A sealed laser box in a fibre-optic module gives off up to 1.5 W, which must cross to the metal housing through a 0.8 mm gap above and an equal gap below. The box's faces are flat, 10 x 5.2 mm with corners of 0.6 mm radius; a second box stands 1.05 mm beside it. A welded fibre neck at the box's end must not be bent, so the box has to float between soft, equal layers. With two boxes per module and a layer on each face, 200,000 a year are needed, for a case at 0 to 70 °C.

The layer must carry heat yet yield, so it is soft silicone gap filler of 3 W/mK, die cut from 1.0 mm sheet. Squeezed to 0.8 mm, it gives by 20%. The same pad above and below balances the push on the box and spares the neck.

It measures 9 x 4.8 mm, smaller than the face because the filler spreads when pressed. Its 43 mm² grows to about 54 mm² at constant volume, which roughly matches the face's 52 mm² and stays well short of the next box.

If one pad took all the heat, the drop would be 1.5 x 0.0008 / (3 x 43e-6) = 9 K. Corners of 0.5 mm radius suit the steel-rule die, and one plain outline serves all four places.

The model, in OpenSCAD:

```openscad
// Optics thermal pad.

$fn = 96;

PAD_T = 1;
PAD_CORNER = 0.5;
BOX_L = 10;
BOX_W = 5.2;
length = BOX_L - 1;
width = BOX_W - 0.4;
thickness = PAD_T;
corner = PAD_CORNER;

linear_extrude(height = thickness)
    offset(r = corner)
        square([length - 2 * corner, width - 2 * corner], center = true);
```
